- Keeps the outer ring of a ball bearing in its seat at the end of a gripper's lead screw.
- The bearing is 30 mm outside, and its outer ring is 23.6 mm inside at the face. It lies flush with a flat aluminium face.
- In that face are four M4 threads, 14 mm deep, at (±15, ±15) mm from the screw's axis.
- A round nut, 18 mm across and 8 mm high, turns with the screw in front of the bearing. It must stay free and be reachable with a hook spanner.
- Outward thrust: up to 4.4 kN, when one jaw jams.
- Indoor air, now and then oily hands.
- Six a year.

This is a flat clamp, so it is laser-cut from sheet. Thrust bends it between the bearing's ring and the screws, which calls for steel: S235, 4 mm thick, zinc-plated.

The hole is 24 mm. With it the cover overlaps the outer ring by 3 mm, keeps off the inner ring and balls, and gives the nut 3 mm all round. The nut stands 4 mm proud of the cover, where a hook spanner reaches it.

Each screw takes 4.4 / 4 = 1.1 kN. From the ring to the screw is about 7.7 mm. If a strip 21 mm wide carries each share, the bending is 1,100 × 7.7 / (21 × 4² / 6) = 150 MPa, under the yield of 235.

The outline is a 44 mm square with rounded corners, which leaves 7 mm from each screw's middle to the edge.

The model, in OpenSCAD:

```openscad
// Bearing cover. Clamps the outer ring of the lead screw's bearing.

$fn = 96;

side = 44;
t = 4;
bore = 24;
bolts = [for (x = [-15, 15], y = [-15, 15]) [x, y]];
corner_r = 5;
bolt_clear = 4.5;  // M4


module pierce(points, d) {
    for (p = points)
        translate(p) circle(d = d);
}


module cover() {
    linear_extrude(t)
        difference() {
            offset(r = corner_r) square(side - 2 * corner_r, center = true);
            pierce([[0, 0]], bore);
            pierce(bolts, bolt_clear);
        }
}

cover();
```
